Twelve M12 bolts hold down a live hub on a welding table, and the bolts must stay off the welding circuit. They press on a steel ring, 216 to 272 mm in diameter, at the bottom of a groove in the hub. Please design what goes between that ring and the groove's floor.

The groove runs from 208 to 280 mm. The bolts stand on a 244 mm circle, evenly spaced, each in an insulating sleeve of 16 mm outside diameter that comes up into this piece. Each bolt pulls 36 kN, permanently. Height is short: 5 mm at most. The groove is closed, so there's no spatter, but it gets warm. One per table, 60 a year.

This layer has to insulate and also not creep, or the bolts lose their pull. The steel ring, less the holes, presses on 18,900 mm², so 12 x 36 kN makes 23 MPa. A soft plastic would flow under that for years; phenolic laminate stays put.

It is one flat ring, 3 mm thick, routed from sheet, and easier to place than twelve separate washers. At 208.4 to 279.6 mm it nearly fills the groove, 0.2 mm from each wall. It therefore reaches 3.8 mm past the steel ring on both sides, which lengthens the path for stray current.

Twelve holes of 16.5 mm let the sleeves come up into it, so each bolt stays covered past the hub's floor.

The part in build123d (millimetres):

```python
"""Bolt insulator."""

import math
from dataclasses import dataclass
from build123d import *

CASE_LIP = 5
COLLAR_HOLE = 16.5
HUB_GROOVE = (208, 280)
INSULATOR_PLAY = 0.4
BOLT_INSULATOR_T = 3
HUB_DOWEL_ANGLES = (0, 150)
HUB_DOWEL_D = 12
HUB_DOWEL_IN = 10
MODULE = 2
END_WASHER_T = 7
WHEEL_SCREWS = 6
WHEEL_SHOULDER = 6
PIPE_PROUD = 4
LONG_BOLT_ANGLE = 54  # between two of the reducer's bolts
HANDLE_ANGLES = (155, 205)


def ring(d, count, start=0, at=(0, 0)):
    """Points spaced evenly on a circle."""
    angles = [math.radians(start + 360 * k / count) for k in range(count)]
    return [(at[0] + d / 2 * math.cos(a), at[1] + d / 2 * math.sin(a)) for a in angles]


def spaced(d, angles):
    """Points on a circle at these angles."""
    return [ring(d, 1, angle)[0] for angle in angles]


@dataclass
class Drive:
    """A hollow RV reducer with an offset servo motor. Z is the axis, 0 the output face, and the motor lies toward +X."""
    name: str
    rv_ratio: float
    length: float
    carrier_d: float
    output_circle: float
    output_bolts: int
    output_m: int
    output_bolt_l: float
    case_d: float
    flange_d: float
    flange_front: float
    flange_back: float
    case_circle: float
    case_bolts: int
    case_m: int
    case_bolt_l: float
    long_bolt_l: float
    seat_t: float  # between its two finished faces
    sleeve_d: float
    wheel_teeth: int
    pinion_teeth: int
    wheel_w: float
    bearing: tuple  # bore, outside, width
    seal: tuple  # bore, outside, width
    motor_w: float
    motor_flange: float
    motor_lengths: tuple  # to the end of the stator, of the brake, of the encoder
    motor_circle: float
    motor_m: int
    motor_bolt_l: float
    pilot_d: float
    pilot_h: float
    shaft_d: float
    shaft_l: float
    key: tuple  # DIN 6885: width, height, length, depth in the shaft, depth in the hub
    motor_turn: float
    encoder_turn: float
    angled: bool  # a right-angle gearbox with the motor's flange and shaft stands in the motor's place
    lobe_step: float  # by which the motor's lobe stands back
    pipe_floor: float  # closes the pipe's far end, if it carries a rotary union
    inlet_angle: float
    outlet: tuple  # radius, angle
    dowel_d: float
    dowel_angles: tuple
    dowel_hole: float

    def __post_init__(self):
        self.offset = MODULE * (self.wheel_teeth + self.pinion_teeth) / 2
        self.gear_ratio = self.wheel_teeth / self.pinion_teeth
        self.seat_back = self.flange_back - self.seat_t
        self.land_d = self.case_circle - self.case_m - 2
        self.lip_d = self.land_d - 1
        self.pinion_top = -self.length - 3 - END_WASHER_T
        self.wheel_top = self.pinion_top - 2
        self.motor_face = self.pinion_top - 1 - self.shaft_l
        self.case_h = self.seat_back - self.motor_face
        self.room_depth = self.seat_back - self.wheel_top + self.wheel_w + WHEEL_SHOULDER
        self.pilot_depth = self.length + self.seat_back + 2
        self.room_d, self.race_d = self.case_d - 2, self.case_d - 20
        self.shoulder = self.pilot_h + 1
        self.pinion_l, self.pinion_w = self.shaft_l + 1 - self.shoulder, self.wheel_w + 4
        self.pinion_hub = MODULE * (self.pinion_teeth - 3)
        self.pinion_hole, self.pinion_room = MODULE * (self.pinion_teeth + 4), -self.length - self.seat_back
        self.pad_w = self.motor_w + 8
        self.motor_recess = math.ceil(self.pilot_h) + 1
        self.motor_cord = round(self.pilot_d) + 6
        self.motor_thread = self.motor_bolt_l - self.motor_flange + 3
        self.pipe_d = self.seal[0]
        self.pipe_bore, self.pipe_flange, self.pipe_l = self.pipe_d - 10, self.pipe_d + 32, PIPE_PROUD - self.motor_face
        self.wheel_bore, self.sleeve_flange = self.pipe_d + 6, self.sleeve_d + 36
        self.crank_r = (self.sleeve_d + self.carrier_d) / 4 - 10
        self.case_spots = ring(self.case_circle, self.case_bolts, 45)
        self.long_spots = spaced(self.case_circle, (LONG_BOLT_ANGLE, 180 - LONG_BOLT_ANGLE, 180 + LONG_BOLT_ANGLE, -LONG_BOLT_ANGLE))
        self.handle_spots = spaced(self.case_circle, HANDLE_ANGLES)
        self.case_dowel = ring(self.case_circle, 1, 135 + 180 / self.case_bolts)
        self.output_spots = ring(self.output_circle, self.output_bolts, 180 / self.output_bolts)
        self.output_dowels = spaced(self.output_circle, self.dowel_angles)
        self.pipe_spots = ring(self.pipe_d + 18, 4, 45)
        self.wheel_spots = ring(self.sleeve_d + 14, WHEEL_SCREWS)
        self.wheel_holes = ring((self.sleeve_flange + MODULE * self.wheel_teeth) / 2 - 8, WHEEL_SCREWS, 30)
        self.motor_spots = ring(self.motor_circle, 4, 45, (self.offset, 0))
        self.grease_inlet, self.grease_outlet = ring(self.room_d - 24, 1, self.inlet_angle), ring(2 * self.outlet[0], 1, self.outlet[1])
        self.case_outlet = 2 * self.outlet[0] > self.case_d
        self.outlet_z = self.flange_front if self.case_outlet else 0


TABLE = Drive(name="Table", rv_ratio=35, length=88, carrier_d=280, output_circle=244, output_bolts=12, output_m=12, output_bolt_l=50,
              case_d=336, flange_d=390, flange_front=-18, flange_back=-38, case_circle=363, case_bolts=20, case_m=10, case_bolt_l=45, long_bolt_l=100,
              seat_t=32, sleeve_d=88, wheel_teeth=139, pinion_teeth=22, wheel_w=18, bearing=(70, 90, 10), seal=(50, 72, 12),
              motor_w=130, motor_flange=12, motor_lengths=(198, 255, 288), motor_circle=145, motor_m=8, motor_bolt_l=25,
              pilot_d=110, pilot_h=6, shaft_d=22, shaft_l=55, key=(6, 6, 36, 3.5, 2.8), motor_turn=0, encoder_turn=180, angled=True,
              lobe_step=CASE_LIP, pipe_floor=14, inlet_angle=75, outlet=(181.5, 270), dowel_d=HUB_DOWEL_D, dowel_angles=HUB_DOWEL_ANGLES, dowel_hole=HUB_DOWEL_IN)


def holes(spots, d, z0, z1, face=Plane.XY):
    """Cuts round holes from z0 to z1 into the part in hand."""
    with Locations(*[face.location * Pos(x, y, (z0 + z1) / 2) for x, y in spots]):
        Cylinder(d / 2, abs(z1 - z0), mode=Mode.SUBTRACT)


def corners(profile):
    """The points (r, z) of a closed profile given as (diameter, z) or (diameter, z, chamfer)."""
    points, out = [Vector(p[0] / 2, p[1]) for p in profile], []
    for k, p in enumerate(points):
        neighbours = points[k - 1], points[(k + 1) % len(points)]
        out += [p + (q - p).normalized() * profile[k][2] for q in neighbours] if len(profile[k]) > 2 else [p]
    return [(p.X, p.Y) for p in out]


def section(profile):
    """The half section that is revolved about Z."""
    with BuildSketch(Plane.XZ) as half:
        Polygon(*corners(profile), align=None)
    return half.sketch


def tube_profile(bore, outside, z0, z1):
    return [(bore, z0), (outside, z0), (outside, z1), (bore, z1)]


gap = INSULATOR_PLAY / 2
t = BOLT_INSULATOR_T
hole = COLLAR_HOLE

with BuildPart() as flat:
    revolve(section(tube_profile(HUB_GROOVE[0] + 2 * gap, HUB_GROOVE[1] - 2 * gap, 0, t)), Axis.Z)
    holes(TABLE.output_spots, hole, 0, t)

result = flat.part
```
